On two joints of a robot arm, a disc swings about 205° in front of a fixed drum and steadies a water tube. Design the pivot that carries the disc.

Measure from the face of the fixed carrier plate, z = 0. The plate is at least 5 mm thick and has an M6 thread on the axis. The drum's 1.5 mm sheet lies on it, with a 20 mm hole. The disc's inner face is at z = 88 and it is 6 mm thick. It has a plain bush of 20 mm bore, whose flange, 30 mm across and 1.5 mm thick, faces the plate. A thrust washer of 1.5 mm lies outside the disc, which must not come off.

Nuts inside the drum leave a radius of 55 mm free. The side load at the disc is about 50 N. Spray gets in. We need 600 a year.

The disc runs 88 mm from its support, so the pivot is a stout column, 34 mm across. Its end gives the bush's 30 mm flange a full shoulder at z = 86.5. Beyond that a 19.96 mm journal carries the bush, and a circlip groove at z = 95.5 keeps disc and washer on.

One M6 screw on the axis holds the hub. Its head sits deep in an 11 mm bore, 39 mm from the plate, so a 45 mm screw is long enough. The side load tips the hub with 50 × 0.09 = 4.5 N m. The screw, at 8 kN over the 17 mm radius of the foot, resists 136 N m.

A spigot of 19.8 mm centres the hub in the drum's hole. It stops 0.2 mm short of the plate, so the shoulder clamps the sheet.

Everything is round, so it is turned from 6061 bar and anodised against the water.

The model, in CadQuery:

```python
"""Coil hub."""

import cadquery as cq

PLAY = 0.04
CLEAR = {3: 3.4, 4: 4.5, 5: 5.5, 6: 6.6, 8: 9, 10: 11, 12: 13, 16: 18}
CLAMP = (20, 34, 14)
COIL_RISE = 60
COIL_DRUM_T = 1.5
COIL_DRUM_HOLE = 20
DISC_T = 6
DISC_Z = COIL_RISE + 2 * CLAMP[2]
DISC_BUSH, DISC_WASHER, HUB_GROOVE = (20, 23, 7, 30, 1.5), (20, 36, 1.5), (19, 1.3)  # bore, outside, length, flange and its thickness; circlip DIN 471 20
HUB_CLIP_Z, HUB_GRIP = DISC_Z + DISC_T + DISC_WASHER[2], 39
HUB_SHOULDER = DISC_Z - DISC_BUSH[4]
HUB_TOP = HUB_CLIP_Z + 4.5

# spigot in the coil drum
spigot = (
    cq.Workplane("XY", origin=(0, 0, 0.2))
    .circle(COIL_DRUM_HOLE / 2 - 0.1)
    .extrude(COIL_DRUM_T - 0.2)
    .faces("<Z").edges().chamfer(0.3)
)

body = (
    cq.Workplane("XY", origin=(0, 0, COIL_DRUM_T))
    .circle(17)
    .extrude(HUB_SHOULDER - COIL_DRUM_T)
    .edges("%CIRCLE").chamfer(0.5)
)

# journal for the disc bush, with its circlip groove
journal = (
    cq.Workplane("XY", origin=(0, 0, HUB_SHOULDER))
    .circle((DISC_BUSH[0] - PLAY) / 2)
    .extrude(HUB_TOP - HUB_SHOULDER)
    .faces(">Z").edges().chamfer(1)
)
groove = (
    cq.Workplane("XY", origin=(0, 0, HUB_CLIP_Z))
    .circle(DISC_BUSH[0])
    .circle(HUB_GROOVE[0] / 2)
    .extrude(HUB_GROOVE[1])
)

# screw hole, with the head sunk down to the grip
hub = (
    body.union(spigot)
    .union(journal)
    .cut(groove)
    .faces(">Z").workplane(origin=(0, 0, HUB_TOP))
    .cboreHole(CLEAR[6], 2 * 5.5, HUB_TOP - HUB_GRIP)
)

result = hub
```
